Each forearm rod of a fast picking robot is a carbon tube with a ball link at either end. This piece joins the two, 1,200 times a year.
- Tube: 10 mm outside, 8 mm bore, 220 long.
- Ball link: M4 male thread, 6.5 long, behind a 6.5 mm shank whose face lies 20 mm from the ball's centre.
- The tube's end lies 7.5 mm from that face. Ball centres must come out 275 mm apart, and the six rods of a robot must match within 0.1 mm, although tubes are cut less exactly.
- Load: 90 N along the rod, push and pull, reversing at every move.
- It swings with the arm, so grams count.

Clamping could crush a tube with a 1 mm wall, so the tube is bonded in. The sleeve is turned from 6061-T6 bar, 13 mm across and 24 mm long, which is light and quick to make in this number.

One end has an M4 thread through a 7 mm floor, enough for the link's 6.5 mm. The other is a socket 17 mm deep and 10.1 mm wide, which leaves a thin glue gap. The tube stops 0.5 mm short of the floor, so a jig sets the rod's length and not the saw cut.

The bond covers about 3.14 x 10 x 16.5 = 518 mm2, less 59 mm2 for holes. At 90 N that is about 0.2 MPa. Twelve 2.5 mm cross holes, in six staggered rows, let the glue key into the wall. They are drilled in an indexing jig. Small chamfers break the edges and lead the tube in.

The part in CadQuery (millimetres):

```python
"""Tube sleeve. The ball link screws in at z = 0, the tube comes from above."""

import math
import cadquery as cq

LEAD_IN = 0.4
SLEEVE_D, SLEEVE_L, SLEEVE_DEPTH = 13, 24, 17
SLEEVE_HOLE, SLEEVE_HOLE_FIRST, SLEEVE_HOLE_PITCH, SLEEVE_ROWS = 2.5, 3.5, 7.5, 6  # the glue keys into these
TUBE_D = 10
BOND = 0.1


def polar(radius, angle):
    return radius * math.cos(math.radians(angle)), radius * math.sin(math.radians(angle))


SLEEVE_HOLES = [(360 / SLEEVE_ROWS * i, SLEEVE_L - SLEEVE_HOLE_FIRST - SLEEVE_HOLE_PITCH * (j + i % 2 / 2)) for i in range(SLEEVE_ROWS) for j in range(2)]  # angle and height

sleeve = (
    cq.Workplane("XY")
    .circle(SLEEVE_D / 2)
    .extrude(SLEEVE_L)
    .edges("%CIRCLE")
    .chamfer(LEAD_IN)
    .faces(">Z")
    .workplane(origin=(0, 0, SLEEVE_L))
    .cboreHole(4, TUBE_D + BOND, SLEEVE_DEPTH)
    .faces(">Z")
    .edges(cq.selectors.RadiusNthSelector(0))
    .chamfer(LEAD_IN)
)
for a, z in SLEEVE_HOLES:
    outward = cq.Plane(origin=(0, 0, z), xDir=(0, 0, 1), normal=(*polar(1, a), 0))
    sleeve = sleeve.cut(cq.Workplane(outward).circle(SLEEVE_HOLE / 2).extrude(SLEEVE_D))

result = sleeve
```
